- Lies between a wire feeder and the two steel beams that carry it on a robot. It shields the feeder's underside from spatter and gives operators a ledge for wire ends and tools.
- Datum: the feeder's middle; forward and outward are positive, in mm.
- Feeder: 280 long, 278 wide, with M8 threads underneath at ±85 lengthwise and ±100 across. The screws come up through the beams.
- Beams: 40 wide and 30 high, running lengthwise at ±100 across. The arm under them ends 130 outward.
- At least 80 of free ledge behind the feeder; next to none in front, where the hoses leave.
- The outer edge is about 700 above the floor, so people brush against it.
- Feeder, beams and shelf turn with the robot's column, at up to 128 degrees a second, about an upright axis 120 forward and 411 inward of the datum.
- 400 a year.

The beams carry the feeder, so the shelf only has to stay flat and keep out dirt. I cut it from 3 mm aluminium sheet by laser, round its edges by 1 mm, fold it four times and anodise it.

It is 370 mm long, from 228 mm behind the feeder's middle to 142 mm ahead. That leaves 2 mm in front and 88 mm at the back, where the rear rim and its bend take 6 mm, so 88 − 6 = 82 mm of flat ledge stay free. Across, the flat part under the feeder matches its 278 mm.

Beside the feeder, the outer edge is folded down by 20 mm. People then meet a rounded bend instead of a cut edge. Its inner face lies 142 mm out, clear of the beam by 22 mm and of the arm's end by 12 mm.

Four 9 mm holes pass the M8 screws. These clamp the sheet between beam and feeder, so it needs no fastenings of its own.

Without a rim, tools left on the ledge would fly off when the robot turns. At 128 degrees a second, or 2.23 rad/s, the middle of the ledge runs 511 mm from the axis, which takes 2.23² × 0.511 = 2.5 m/s², a quarter of g; oily steel on anodised aluminium slides at 0.1 to 0.2. So the ledge's rear edge and both its sides are folded up into a rim 25 mm high, and the feeder's back closes the front. The side rims stand flush with the feeder's sides, and people who brush against the outer one meet a flat face with a rounded top edge. Where it meets the downward fold, the fold's cut end stands 145 − 139 = 6 mm proud; its edges are rounded, but it can still catch a sleeve. The rims also stiffen the ledge where it overhangs. Tools still have to come off before the robot runs; the rim catches what is forgotten, except short wire ends and slim tools such as scribers, which can slip through the 6 mm gaps at its corners. Wire ends can also slip through the 2 mm gaps between the side rims and the feeder.

CAD program (OpenSCAD, mm):

```openscad
// Feeder shelf, drawn upside down: the feeder's middle is at X = Y = 0 and its underside at Z = 0; +X is forward, -Y outward and +Z down.

$fn = 96;
eps = 0.1;

clearance = 9; // M8
feeder_long = 280;
feeder_wide = 278;
feeder_screws = [170, 200];

t = 3;
flange_radius = 3;

// The bends of the ledge's rims begin so far behind and beside the feeder's middle. The flat is cut back there, so that the side rims stand flush with the feeder's sides
rear = 222;
side_distance = 133;

function polar(r, degrees) = r * [cos(degrees), sin(degrees)];

module oblong(long, wide, u = 0, v = 0) {
    translate([u, v]) square([long, wide], center = true);
}

module flat() {
    difference() {
        oblong(364, feeder_wide, -40);
        for (side = [1, -1])
            oblong(90, 12, -185, side * (side_distance + 6));
        for (a = [1, -1], b = [1, -1])
            translate([a * feeder_screws[0] / 2, b * feeder_screws[1] / 2])
                circle(d = clearance);
    }
}

module flange_outline(wide, high, u = 0) {
    hull() {
        translate([u - wide / 2, 0]) square([wide, high - flange_radius]);
        for (side = [1, -1])
            translate([u + side * (wide / 2 - flange_radius), high - flange_radius])
                circle(flange_radius);
    }
}

// Section of the bend, with short laps into the flat and the flange
module bend() {
    step = 360 / $fn;
    polygon(concat(
        [[-eps, 0]],
        [for (a = [-90 : step : 0]) [0, 2 * t] + polar(2 * t, a)],
        [[2 * t, 2 * t + eps], [t, 2 * t + eps]],
        [for (a = [0 : -step : -90]) [0, 2 * t] + polar(t, a)],
        [[-eps, t]]
    ));
}

// A flange (angle of the edge's normal, distance of the edge, outline along and up from the bend) that folds up by 90 degrees at a radius of one thickness
module flange(angle, distance, wide, high, u = 0) {
    rotate([0, 0, angle]) translate([distance, 0, 0]) {
        translate([t, 0, 2 * t]) rotate([90, 0, 90])
            linear_extrude(t) flange_outline(wide, high, u);
        translate([0, u + wide / 2, 0]) rotate([90, 0, 0])
            linear_extrude(wide) bend();
    }
}

// Flanges of the sheet turned over; they rise 25 over the shelf. All edges are rounded by 1 before folding, which isn't drawn
module rims() {
    flange(180, rear, 2 * side_distance - 2, 22);
    for (side = [1, -1])
        flange(side * 90, side_distance, 79, 22, side * 181.5);
}

union() {
    linear_extrude(t) flat();
    flange(-90, feeder_wide / 2, feeder_long + 2, 14, 1);
    translate([0, 0, t]) rotate([180, 0, 0]) rims();
}
```
